Background: on a router with a rotary axis, chips from the turning work fly toward the gantry's left rail. A guard has to stop them. Take the rail's centreline and the top of the bed beam as datum, with distances toward the rotary axis positive.

Requirements:
- Shield the rail over the bed's full 3,350 mm.
- The rotary axis is at 245 mm, 135 mm up.
- The gantry's foot passes by, reaching 22 mm out and 65 mm up. Above it the upright's web stands back at −40 mm.
- The spindle's nut can pass over at 162 mm; stay below 150 mm. Its 12 mm cutter hangs 38 mm lower, at 124 mm, and its edge comes as near as 40 mm to the rail's centreline; stay clear of that too.
- The beam's flat top ends at 87 mm. It has seven M5 threads at 74 mm from the centreline, 490 mm apart, the first 205 mm from the rear end.
- Chips must not collect on the guard. It carries no load beyond chips and a hand during cleaning.
- 150 a year.

One strip of 3 mm DC01, laser-cut and folded twice, makes the guard. Its foot is a 30 mm flange with seven 5.5 mm holes over the beam's threads.

The foot turns toward the rail and ends 65 mm from its centreline, which leaves 43 mm to the gantry's passing foot. The wall's outer face stands at 95 mm, flush with the beam's side, and rises 64 mm. From there a lip leans 45° toward the rail and ends 137 mm up, 20 mm from the centreline. It covers the gap above the gantry's foot and still stays 60 mm from the upright's web. The nut passes 25 mm above it. The cutter passes closer: where its edge comes nearest to the rail, the lip is 119 mm up, 5 mm below the tip. A cutter that stands out more than 42 mm can strike the lip, and must be raised before it crosses.

Chips that land on the lip slide back toward the rotary axis and drop past the beam. That is why the foot turns toward the rail: turned the other way, it would be a ledge, level for 21 mm, on the side the chips come from, and would collect them. The lip also stiffens the free edge, which would otherwise be a plain strip 3.35 m long.

The bends have a 6 mm inner radius. The screw line keeps the M5 heads clear of the lower one. The lip passes 78 mm above the foot there, which leaves room for a hex key from the rail's side, with the gantry run aside.

CAD program (OpenSCAD, mm):

```openscad
// Left guard, in the bed's coordinates: x from the bed's middle, with the rail's centreline at -855;
// y from the bed's rear end; z from the floor, with the beam's top at 635.

$fn = 96;
eps = 0.01;

CLEAR_5 = 5.5;  // clearance hole

BED_LENGTH = 3350;
BED_TOP = 635;
LEFT_GUARD = [[-790, BED_TOP], [-760, BED_TOP], [-760, 699], [-833, 772]];  // x, z of the outer face; the foot turns toward the rail, so that no chips lie on it
LEFT_GUARD_HOLES = [for (k = [0:6]) [-781, 205 + 490 * k, BED_TOP]];
LEFT_GUARD_SHEET = 3;

function unit(v) = v / norm(v);

// The arc of radius r that rounds corner p between its neighbours a and b.
function corner(a, p, b, r) =
    let (
        u = unit(a - p),
        v = unit(b - p),
        half = acos(u * v) / 2,
        centre = p + unit(u + v) * r / sin(half),
        start = p + u * r / tan(half) - centre,
        from = atan2(start[1], start[0]),
        sweep = (180 - 2 * half) * sign(cross(p - a, b - p)),
        steps = ceil($fn * abs(sweep) / 360)
    )
    [for (i = [0:steps]) centre + r * [cos(from + sweep * i / steps), sin(from + sweep * i / steps)]];

// A face through (u, v, corner radius); radius 0 keeps the corner sharp.
module outline(points) {
    n = len(points);
    xy = [for (p = points) [p[0], p[1]]];
    polygon([
        for (i = [0:n - 1])
            each points[i][2] == 0
                ? [xy[i]]
                : corner(xy[(i + n - 1) % n], xy[i], xy[(i + 1) % n], points[i][2])
    ]);
}

// The section of a sheet that lies to the left of a line, with bends of so many thicknesses inside.
function bent(line, t, bend = 1) =
    let (
        inner = bend * t,
        outer = bend * t + t,
        last = len(line) - 1,
        ways = [for (k = [0:last - 1]) unit(line[k + 1] - line[k])],
        pairs = [for (k = [0:last])
            let (
                p = line[k],
                a = ways[max(k - 1, 0)],
                b = ways[min(k, last - 1)],
                s = a + b,
                q = p + [-s[1], s[0]] * t / (1 + a * b),
                turn = cross(a, b),
                radii = abs(turn) < 1e-9 ? [0, 0] : turn > 0 ? [outer, inner] : [inner, outer]
            )
            [[p[0], p[1], radii[0]], [q[0], q[1], radii[1]]]]
    )
    concat([for (k = [0:last]) pairs[k][0]], [for (k = [last:-1:0]) pairs[k][1]]);

// Holes that enter at the points and go up.
module holes(points, d, depth) {
    for (p = points)
        translate(p - [0, 0, eps])
            cylinder(d = d, h = depth + 2 * eps);
}

difference() {
    translate([0, BED_LENGTH, 0])
        rotate([90, 0, 0])
            linear_extrude(BED_LENGTH)
                outline(bent(LEFT_GUARD, LEFT_GUARD_SHEET, 2));
    holes(LEFT_GUARD_HOLES, CLEAR_5, LEFT_GUARD_SHEET);
}
```
